This is the outer hinged control surface on the right wing of a 50 kg unmanned jet. It works at take-off and landing. Two are needed a year.

Measured from the hinge axis:
- The bay between its two end ribs is 344 mm long. A 4 mm steel rod runs through ribs and surface.
- Midway, a fixed tongue 4 mm thick, with a round end of 10 mm radius, holds the rod.
- Ribs and tongue have flanged bushes for the rod. The flanges stand 0.75 mm proud, from each rib into the bay and from the tongue's outboard face.
- The outside continues the wing: about 32 mm above and 34 below the axis at the inboard end, 30 and 33 outboard, closing to 2 mm thick 270 mm aft.
- Travel is 20 degrees each way.
- A pushrod from ahead ends in a 6 mm wide ball with an M3 bore, 20 mm above the axis and 19.6 mm from the inboard rib. It pushes with up to 320 N.
- Outdoors, dry, 5 to 30 °C. Low mass matters: it sits far aft.

The surface is thick at the hinge, lightly loaded and needed twice a year, so it is printed hollow in PA12, with no mould. Outer walls are 0.8 mm and end walls 1 mm. Two spanwise webs, on the hinge line and 130 mm behind it, and three ribs steady the walls. Holes of 10 mm let the powder out.

At 339 mm long it leaves 2.5 mm at each end, and 1.75 mm at the ribs' bush flanges, for print scatter and warming. A 6.4 mm slot takes the tongue, which locates the surface along the rod. Slot and pushrod recess are cut as fans, wider than the 20 degrees of travel.

The horn stays inside the nose: a boss takes a 12 mm long M3 insert, where 320 N gives 320 / (4 x 12) = 6.7 MPa on average. The ball's middle lies 3 mm outside the insert, so 9 mm from the insert's middle, and the pressure at its mouth peaks at 6.7 x (1 + 6 x 9 / 12) = 37 MPa. PA12 yields at about 45 MPa, so it holds, with little to spare. Printed holes are too rough for bearings, so both ends have solid bosses whose 5.5 mm seats are reamed in line for plain bushes.

CAD program (CadQuery, mm):

```python
"""Right outer elevon.

x lies on the hinge axis, with outboard toward -x and the inboard rib's face at x = -732; y runs aft from the axis, and z up.
"""

import math
import cadquery as cq

SWEEP = 47
JOINT_X = 570  # where the outer wings come off
CORNER_X = 1680  # where the trailing edge turns forward to the tip
JOINT_TE, CORNER_TE = 2030, 2410  # trailing edge at the joint and the corner
WING_SKIN = 1
SEAM = 0.08  # half the glue line between two skins
NOSE_LAND, TAIL_LAND = 3, 1  # from the outline to the mould line, along the chord
STATIONS = (0, 0.005, 0.02, 0.06, 0.12, 0.2, 0.3, 0.42, 0.55, 0.7, 0.82, 0.92, 1)  # fractions of the chord
UPPER = (0, 13, 27, 48, 68, 84, 93, 94, 83, 58, 33, 14, 0)  # heights of the mould line at the stations, at the joint
LOWER = (0, 13, 25, 40, 53, 63, 68, 66, 56, 39, 24, 11, 0)  # depths at the stations
MID_PLY = 4
HINGE_B, HINGE_Z = -270, 7.5
BAY_RIBS_A = (730, 1078)  # between them: outer elevon
END_PLAY = 2.5  # the middle hinge locates an elevon; its ends have room for sintering scatter and for 35 K of warming
ELEVON_WALL, ELEVON_END, ELEVON_TRAVEL = 0.8, 1, 20  # the end walls, and those round the hinges
HINGE_PIN, HINGE_PLAY, TONGUE, TONGUE_ROOM = 4, 0.3, 20, 6.4  # the rod passes clear through an elevon
HINGE_BUSH, BUSH_RECESS, BUSH_BOSS = (5.5, 4, 9.5, 0.75), (10, 0.8), (13, 8)  # outside, length, flange; then diameter and depth
ARM = 20
HORN_INSERT = 12
SERVO_FACE = 16.6
BALL_W = 6
BOTH = (1, -1)


def sin(degrees):
    return math.sin(math.radians(degrees))


def cos(degrees):
    return math.cos(math.radians(degrees))


def tan(degrees):
    return math.tan(math.radians(degrees))


def spline(knots, values):
    """The natural cubic through the values, as a function."""
    n, h = len(knots), [b - a for a, b in zip(knots, knots[1:])]
    upper, right, bend = [0] * n, [0] * n, [0] * n
    for i in range(1, n - 1):
        pivot = 2 * (h[i - 1] + h[i]) - h[i - 1] * upper[i - 1]
        upper[i] = h[i] / pivot
        right[i] = (6 * ((values[i + 1] - values[i]) / h[i] - (values[i] - values[i - 1]) / h[i - 1]) - h[i - 1] * right[i - 1]) / pivot
    for i in range(n - 2, 0, -1):
        bend[i] = right[i] - upper[i] * bend[i + 1]

    def at(t):
        i = min(max(sum(k <= t for k in knots) - 1, 0), n - 2)
        a, b = (knots[i + 1] - t) / h[i], (t - knots[i]) / h[i]
        return a * values[i] + b * values[i + 1] + ((a**3 - a) * bend[i] + (b**3 - b) * bend[i + 1]) * h[i] ** 2 / 6

    return at


def leading(x):
    return x * tan(SWEEP)


def trailing(x):
    return JOINT_TE + (CORNER_TE - JOINT_TE) * (x - JOINT_X) / (CORNER_X - JOINT_X)


def chord(x):
    """Of the mould line."""
    return trailing(x) - leading(x) - NOSE_LAND - TAIL_LAND


CORNER_SCALE = chord(CORNER_X) / chord(JOINT_X)
ROOTS = [math.sqrt(s) for s in STATIONS]
ORDINATES = {1: spline(ROOTS, UPPER), -1: spline(ROOTS, LOWER)}


def mould_line(x, u, side):
    """The inside of the upper (1) or lower (-1) skin at x; u runs from 0 at the leading edge to 1 at the trailing edge."""
    front, rear = leading(x) + NOSE_LAND, trailing(x) - TAIL_LAND
    high = (1 + (CORNER_SCALE - 1) * (x - JOINT_X) / (CORNER_X - JOINT_X)) * ORDINATES[side](u)
    return front + (rear - front) * u * u, side * (high + SEAM)


def surface(x, u, side, out):
    """The point of the section at x that lies so far outside the mould line, square to the surface."""
    y, z = mould_line(x, u, side)
    ty, tz = (a - b for a, b in zip(mould_line(x, u + 1e-4, side), mould_line(x, u - 1e-4, side)))
    ny, nz = -side * tz / math.hypot(ty, tz), side * ty / math.hypot(ty, tz)
    y1, z1 = mould_line(x + 0.01, u, side)
    reach = out * math.hypot(1, ((y1 - y) * ny + (z1 - z) * nz) / 0.01)
    return y + reach * ny, z + reach * nz


def height(x, y, side, out):
    """z, over a point of the plan, of a surface so far outside a skin's inside."""
    low, high = 0, 1
    for _ in range(22):
        u = (low + high) / 2
        at, z = surface(x, u, side, out)
        low, high = (u, high) if at < y else (low, u)
    return z


TE_SWEEP = math.degrees(math.atan2(CORNER_TE - JOINT_TE, CORNER_X - JOINT_X))


def edge_point(a, b):
    """A point of the left wing, measured along and square to its trailing edge."""
    return JOINT_X + a * cos(TE_SWEEP) - b * sin(TE_SWEEP), JOINT_TE + a * sin(TE_SWEEP) + b * cos(TE_SWEEP)


def elevon_body(start, end, wall=0):
    sections = []
    for a in (start, (start + end) / 2, end):
        run = [(-HINGE_B - 14 * bool(wall)) * k / 6 for k in range(7)]
        top, bottom = [[(y, height(*edge_point(a, HINGE_B + y), side, WING_SKIN) - side * wall - HINGE_Z) for y in run] for side in BOTH]
        nose = ((bottom[0][1] - top[0][1]) / 2, (top[0][1] + bottom[0][1]) / 2)
        sections.append(
            cq.Workplane("YZ", origin=(a, 0, 0))
            .moveTo(*bottom[0])
            .threePointArc(nose, top[0])
            .spline(top[1:], includeCurrent=True)
            .lineTo(*bottom[-1])
            .spline(bottom[-2::-1], includeCurrent=True)
            .close()
            .val()
        )
    return cq.Workplane(obj=cq.Solid.makeLoft(sections))


def fan(start, end, z, r, spread):
    """Room between two stations for a bar of half height r that swings about a pin at height z and leaves through the nose."""
    y, h = r * sin(spread), r * cos(spread)
    y1, h1 = y - 50 * cos(spread), h + 50 * sin(spread)
    return (
        cq.Workplane("YZ", origin=(min(start, end), 0, z))
        .moveTo(y1, h1)
        .lineTo(y, h)
        .threePointArc((r, 0), (y, -h))
        .lineTo(y1, -h1)
        .close()
        .extrude(abs(end - start))
    )


def bar(x, diameter, length, y=0, z=0):
    """A round bar that runs along the hinge from x."""
    return cq.Workplane("YZ", origin=(x, y, z)).circle(diameter / 2).extrude(length)


def block(centre, *size):
    return cq.Workplane("XY", origin=centre).box(*size)


BUSH_SEAT = HINGE_BUSH[1] + 1.5  # reamed so deep

start, end = BAY_RIBS_A[0] + MID_PLY / 2 + END_PLAY, BAY_RIBS_A[1] - MID_PLY / 2 - END_PLAY
middle, span = (start + end) / 2, end - start
floor, outside = BAY_RIBS_A[0] + MID_PLY / 2 + SERVO_FACE + BALL_W, BAY_RIBS_A[0] - 5  # the rod end's recess
ends = ((start, 1), (end, -1))  # and the way inward

hollow = elevon_body(start + ELEVON_END, end - ELEVON_END, ELEVON_WALL)
hollow = hollow.cut(bar(start, HINGE_PIN + HINGE_PLAY + 2 * ELEVON_END, span))  # hinge tube
for x, inward in ends:
    hollow = hollow.cut(bar(x, BUSH_BOSS[0], inward * BUSH_BOSS[1]))
for y in (0, 130):
    hollow = hollow.cut(block((middle, y, 0), span, ELEVON_WALL, 100))  # spars
hollow = (
    hollow.cut(cq.Workplane("XY", origin=(middle, 130, 0)).rarray(span / 4, 1, 3, 1).box(ELEVON_WALL, 400, 100))  # ribs
    .cut(block((middle, -12, 0), TONGUE_ROOM + 2 * ELEVON_END, 54, 100))
    .cut(block(((floor + 4 + outside) / 2, -15, 25), floor + 4 - outside, 52, 64))
    .cut(block((floor, 0, ARM - 5), 2 * (HORN_INSERT + 3), 14, 40))  # round the insert, from the hinge tube to the skin
)

flap = (
    elevon_body(start, end)
    .cut(hollow)
    .cut(fan(middle - TONGUE_ROOM / 2, middle + TONGUE_ROOM / 2, 0, TONGUE / 2 + 1.5, ELEVON_TRAVEL + 2))
    .cut(fan(floor + 0.8, outside, ARM, 7, ELEVON_TRAVEL + 3))
    .union(bar(floor, 7.2, 2, z=ARM))
    .cut(bar(middle - 200, HINGE_PIN + HINGE_PLAY, 400))
)
for x, inward in ends:
    flap = flap.cut(bar(x, HINGE_BUSH[0], inward * BUSH_SEAT)).cut(bar(x, BUSH_RECESS[0], inward * BUSH_RECESS[1]))
flap = flap.cut(bar(floor, 4, HORN_INSERT + 0.5, z=ARM))  # insert
for y, z in ((-16, -12), (65, -2), (160, -5)):
    flap = flap.cut(bar(middle - 200, 10, 400, y, z))  # the powder's way out

result = flap.mirror("YZ")
```
